Double-acting piston for a compact cylinder, 28 mm bore and 14 mm deep, that needs 6 mm of stroke. Heights are from the cylinder floor, with the piston down on it.

- A bush with its cap stands in the middle of the floor, 16 mm across and 4 mm high.
- The driven stem, 7.95 mm, ends at 6.3 mm, its last 1.2 mm tapered by 20° a side, and is tapped M4; an M4 x 8 button screw with a 7.9 x 1 mm copper ring holds it from above.
- The cover has a recess over that screw, 12 mm across and 3.5 mm deep.
- Rings to carry: four-lobed seal 23.52 x 1.78 mm; split guide ring 28 x 25 x 2.5 mm.
- Air enters through the wall up to 1.6 mm; the seal must stay above it.
- 8 bar: 493 N down, 452 N up. Side load on the guide ring up to 1,270 N.
- It lands on floor and cover without cushioning. 3,000 a year.

14 mm of cylinder less 6 mm of stroke leaves 8 mm for the piston. The screw's head and ring, 3.2 mm high together, go into the cover's recess. It is turned from 6061-T6 bar, with socket and grooves cut in one chucking so that they run true.

To fit over the bush it is hollowed 17 mm wide and 4.3 mm deep, which clears the cap by 0.5 mm round and 0.3 mm above. A further 2 mm of 8 mm socket takes the stem's end; less the stem's taper and the socket's own 0.3 mm chamfer, 0.5 mm of it centres the stem. If the whole side load passed there, it would press with 1,270 / (8 x 0.5) = 318 MPa; 6061-T6 yields in bearing at about 386 MPa, so it holds, with little to spare. The web under the screw is 1.7 mm; pulled up, it shears at 452 / (π x 8 x 1.7) = 11 MPa.

The body is 27.8 mm, so the guide ring, not the aluminium, meets the bore. The seal's groove lies below the guide ring and starts 1.7 mm up, above the air inlet. At 25 mm it squeezes the seal by 16%. A 20 mm hub stands 0.5 mm proud, so air can get under the face.

The part in OpenSCAD (millimetres):

```openscad
// Piston. Hollow over the stem bush; the hub keeps a gap under the piston, so that air reaches its face

$fn = 96;

EDGE = 0.4;  // edge chamfer
SINK = 0.3;  // chamfer at the mouth of a hole
STEM = 8;
BUSH_HEAD = 3.2;
CAP_D = 16;
CAP_THICK = 0.8;
PISTON_D = 27.8;
PISTON_THICK = 8;
HUB_D = 20;
HUB_HEIGHT = 0.5;
HOLLOW_D = CAP_D + 1;
HOLLOW_DEPTH = BUSH_HEAD + CAP_THICK + 0.3;
SOCKET_Z = HOLLOW_DEPTH + 2;
PISTON_HOLE = 4.3;
RING_GROOVE_D = 25;
RING_LAND = 0.8;
GUIDE_RING_WIDTH = 2.5;
RING_GROOVE_WIDTH = 2.2;
GUIDE_RING_Z = PISTON_THICK - RING_LAND - GUIDE_RING_WIDTH / 2;
RING_Z = GUIDE_RING_Z - GUIDE_RING_WIDTH / 2 - RING_LAND - RING_GROOVE_WIDTH / 2;
PISTON_GROOVES = [[RING_Z, RING_GROOVE_WIDTH], [GUIDE_RING_Z, GUIDE_RING_WIDTH]];

rim = PISTON_D / 2;
hollow = HOLLOW_D / 2;
socket = STEM / 2;

module piston() {
    rotate_extrude()
        difference() {
            polygon([
                [PISTON_HOLE / 2, SOCKET_Z],
                [socket, SOCKET_Z],
                [socket, HOLLOW_DEPTH + SINK],
                [socket + SINK, HOLLOW_DEPTH],
                [hollow, HOLLOW_DEPTH],
                [hollow, SINK],
                [hollow + SINK, 0],
                [HUB_D / 2, 0],
                [HUB_D / 2 + HUB_HEIGHT, HUB_HEIGHT],
                [rim - EDGE, HUB_HEIGHT],
                [rim, HUB_HEIGHT + EDGE],
                [rim, PISTON_THICK - EDGE],
                [rim - EDGE, PISTON_THICK],
                [PISTON_HOLE / 2, PISTON_THICK]
            ]);
            for (groove = PISTON_GROOVES)
                translate([RING_GROOVE_D / 2, groove[0] - groove[1] / 2])
                    square([rim, groove[1]]);
        }
}

piston();
```
